A drone's leg is raised by a servo through a crank and a link. The crank is built from two webs, one on either side of the link, joined by a 6 mm steel pin 23.5 mm from the crank's axis. Design the web so that one shape serves both sides.

Datum: the crank's axis and the link's middle plane. The link is 3 mm thick and needs 0.2 mm of air on each side. From 6.3 to 11.3 mm out stands a fixed plate with a bronze bush, 10 mm bore, in which the web must run. On one side the servo's 25-tooth spline, 5.9 mm across, comes in along the axis; it may give torque only, up to 2.5 N m.

A hard landing puts 460 N into the link, shared by both webs and nearly in line with the crank. Outdoor use; 1,200 webs a year.

The web needs a journal, a press fit for the pin and a spline, all true to one another. I mill it from aluminium 6061, with journal and pin hole cut in one set-up, and broach the spline afterwards.

The arm is 4.4 mm thick. With its inner face 1.7 mm from the middle plane, it ends 0.2 mm short of the fixed plate. It is 13 mm wide at the axis and 12 mm at the pin. Beside the pin hole that leaves 26 mm², which 230 N loads with 9 MPa. The bush stands 4.9 mm further out than the web's middle, and the bending from that adds up to 58 MPa, which the aluminium bears easily.

The journal is 9.96 mm across and 5 mm long. After the gap and its chamfer, 4.5 mm of it bears in the bush, which it loads with 230 / (9.96 × 4.5) = 5.1 MPa. This journal is there to carry the side load, so that the servo's spline has only to turn it. At the servo's own 5.9 mm the web's spline has no play, while the journal has 0.02 mm all round, so the spline takes side load first. I therefore cut it 0.1 mm larger at tips and roots, 6.0 mm across. That moves the teeth out by 0.05 mm, which on their slanting flanks leaves 0.05 × 0.78 = 0.04 mm of play all round, twice the journal's. The spline runs right through, and every web has it, so all four in an aircraft are alike. The pin hole is 5.97 mm, for a press fit.

The model, in build123d:

```python
"""Crank. One of two like webs, pressed onto the pin on a mandrel through both journals. The servo's spline enters one of them and is to give torque only.

z = 0 is the web's inner face, 1.7 mm from the link's middle plane, and z points outward along the crank's axis.
"""

import math
from build123d import *

def sin(degrees):
    return math.sin(math.radians(degrees))


def cos(degrees):
    return math.cos(math.radians(degrees))


def polar(radius, degrees):
    return Vector(radius * cos(degrees), radius * sin(degrees))


SPLINE = (6, 5.5, 25)  # 0.1 over the servo's at tips and roots, so that the journal takes the side load
CRANK = 23.5
CRANK_THICK = 4.4
CRANK_END = 6
JOURNAL = (10, 12, 5)
JOURNAL_D = 9.96
CRANK_EYE = 5.97
UP = (Align.CENTER, Align.CENTER, Align.MIN)
CUT = Mode.SUBTRACT


def outline(points, plane=Plane.XY, radius=0):
    """A sketch of a polygon, its corners rounded."""
    with BuildSketch(plane) as shape:
        Polygon(*points, align=None)
        if radius:
            fillet(shape.vertices(), radius)
    return shape.sketch


def prism(points, plane, amount, radius=0, **how):
    extrude(outline(points, plane, radius), amount, dir=plane.z_dir, **how)


def holes(places, d):
    with Locations(*places):
        Hole(d / 2)


def lobes(centre_r, end_r, reach, angles, plane=Plane.XY):
    """A sketch of a round with tapering arms that end in smaller rounds."""
    lean = math.degrees(math.acos((centre_r - end_r) / reach))
    with BuildSketch(plane) as shape:
        Circle(centre_r)
        for angle in angles:
            end = polar(reach, angle)
            with Locations(end):
                Circle(end_r)
            Polygon(polar(centre_r, angle - lean), end + polar(end_r, angle - lean), end + polar(end_r, angle + lean), polar(centre_r, angle + lean), align=None)
    return shape.sketch


def spline_teeth():
    tip, root, teeth = SPLINE
    return [polar((root if k % 2 else tip) / 2, 180 * k / teeth) for k in range(2 * teeth)]


def crank_web():
    return lobes(CRANK_END + 0.5, CRANK_END, CRANK, [0])


top = CRANK_THICK + JOURNAL[2]
with BuildPart() as crank:
    extrude(crank_web(), CRANK_THICK)
    Cylinder(JOURNAL_D / 2, top, align=UP)
    chamfer(crank.edges().sort_by(Axis.Z)[-1], 0.3)
    prism(spline_teeth(), Plane.XY, top, mode=CUT)
    holes([(CRANK, 0)], CRANK_EYE)

result = crank.part
```
